Under each bearing of a crusher's rotor, a shelf stands out from the side wall, and this part props it from the foot. Measured from the machine's centre plane and the foot's underside, the wall's face is at 760, the foot's top at height 25 with its edge at 1062, and the shelf's underside at height 385 with its edge at 1112. The bearing's seat spans 885 to 1075. Four props share each bearing's load, and the worst-loaded one takes about 45 kN downward in shocks. The yearly need is 800.

A prop that also ties the shelf to the wall is best made as a plate filling the corner between wall, foot and shelf. I use 20 mm S355, laser-cut with four straight edges and welded along three of them.

The outer edge leans. It starts at 1060, just inside the foot's edge, and reaches 1104 under the shelf. An upright edge at 1060 would leave the last 15 mm of the bearing's seat without support.

Over the 190 mm width of the seat, 45 kN gives 45,000 / (190 x 20) = 12 MPa. The plate is 360 mm high, only 18 times its thickness, and held along the wall, so buckling is no concern. The stress leaves ample room for shocks and for the welds.

CAD program (OpenSCAD, mm):

```openscad
// Shelf rib.

$fn = 96;

WALL = 20;
WALL_IN = 740;
WALL_OUT = WALL_IN + WALL;
FOOT_T = 25;
GUSSET_FOOT = 1060;
SHELF_TOP = 410;
SHELF_T = 25;
SHELF_UNDER = SHELF_TOP - SHELF_T;
SHELF_RIB_OUT = 1104;

reach = SHELF_RIB_OUT;

linear_extrude(height = WALL)
    polygon([
        [WALL_OUT, FOOT_T],
        [GUSSET_FOOT, FOOT_T],
        [reach, SHELF_UNDER],
        [WALL_OUT, SHELF_UNDER]
    ]);
```
